A small rover carries a tracking pole upright on its roof. This part is the pole's socket.

- The pole is 7.9 mm across, is dropped in by hand and needs at least 30 mm of depth. The roof is closed beneath it.
- The roof is flat there, with four M3 threads on a 29 mm square centred on the pole. Their cap screws, with heads 5.5 mm across, go in straight from above.
- A loop of 4 mm cord, which ties the pole down, must find a hold on the part below the pole's entry.
- A knock puts 10 N on the pole, 300 mm above the roof.
- It works indoors in abrasive dust.
- Three are needed a year.

The knock is 10 N x 0.3 m = 3 N m at the roof. With the foot tipping on its edge, the two far screws share it at a lever of 33.5 mm, 45 N each, so a light aluminium piece does.

I turn it from 6061 bar and mill only the foot square: 38 mm wide and 3 mm thick, enough to reach past the screws. The stem is 20 mm across and 33.5 mm high over the roof. An 8 mm bore runs right through it, so the pole stands on the roof itself and has the full height as its guide.

For the cord there is a straight neck, 20 mm across and 4 mm high, below a collar of 32 mm. The screws' heads begin 17.75 mm from the axis and the collar ends at 16, so they pass it on their way down. The stem widens to 24 mm toward the foot, where bending is greatest.

CAD program (OpenSCAD, mm):

```openscad
// Rear fitting.

$fn = 96;

eps = 0.01;

CLEAR_3 = 3.4;  // ISO 273
PLATE = 3.04;
FITTING_SIDE = 38;
FITTING_SCREW = 14.5;
FITTING_COLLAR = 18;

neck = 20;
collar = 32;
height = 33.5;
low = FITTING_COLLAR;
bore = 8;

module slab(length, width, radius) {
    offset(r = radius)
        square([length - 2 * radius, width - 2 * radius], center = true);
}

// Revolves an outline of (diameter, z) points about z.
module turned(points) {
    rotate_extrude()
        polygon([for (p = points) [p[0] / 2, p[1]]]);
}

module hole(d, depth) {
    translate([0, 0, -eps])
        cylinder(d = d, h = depth + 2 * eps);
}

difference() {
    union() {
        linear_extrude(PLATE)
            slab(FITTING_SIDE, FITTING_SIDE, 4);
        turned([
            [0, 0], [neck + 4, 0], [neck + 4, low - 10],
            [neck, low - 6], [neck, low - 2],
            [collar, low], [collar, low + 4.5],
            [collar - 2, low + 5.5], [neck, low + 5.5],
            [neck, height - 1], [neck - 2, height], [0, height]
        ]);
    }
    hole(bore, height);
    for (x = [-1, 1], y = [-1, 1])
        translate([x * FITTING_SCREW, y * FITTING_SCREW, 0])
            hole(CLEAR_3, PLATE);
}
```
